Fuel pressure lifts a valve spindle against its cap, and something must let it turn there without wearing the cap's anodised face. Taking the spindle's thrust face as zero, the cap's flat face lies 1.0 mm above. The spindle's face is a 14 mm hub, widened on one half to a 29 mm disc. A 10.7 mm shaft rises from it with a 0.5 mm fillet at its foot. The lift is 140 N at working pressure and about 210 N in proof, with quarter turns only. The place is greased and dry of fuel, between -35 and +60 °C. One goes into each of 1,500 valves a year.

This is a slow bearing under a light load, so a plain PTFE ring, turned and parted from rod, is enough.

It is 1 mm thick and fills the gap, so the spindle has no upward play. The 11.7 mm bore just clears the fillet at the foot of the shaft; a smaller one would ride up on it and tilt. At 16 mm outside, the ring covers the hub and reaches 1 mm onto the disc, which gives about 70 mm² of contact. The pressure is then 140 / 70 = 2 MPa in service and 3 MPa in proof, low enough for unfilled PTFE. Both faces are flat and alike, so it can go in either way up.

CAD program (FreeCAD, mm):

```python
"""Thrust washer."""

import FreeCAD as App
import Part
from FreeCAD import Vector

THRUST_D, THRUST_BORE, THRUST_T = 16, 11.7, 1

washer = Part.makeCylinder(THRUST_D / 2, THRUST_T)
bore = Part.makeCylinder(THRUST_BORE / 2, THRUST_T + 2, Vector(0, 0, -1))

result = washer.cut(bore)
Part.show(result)
```
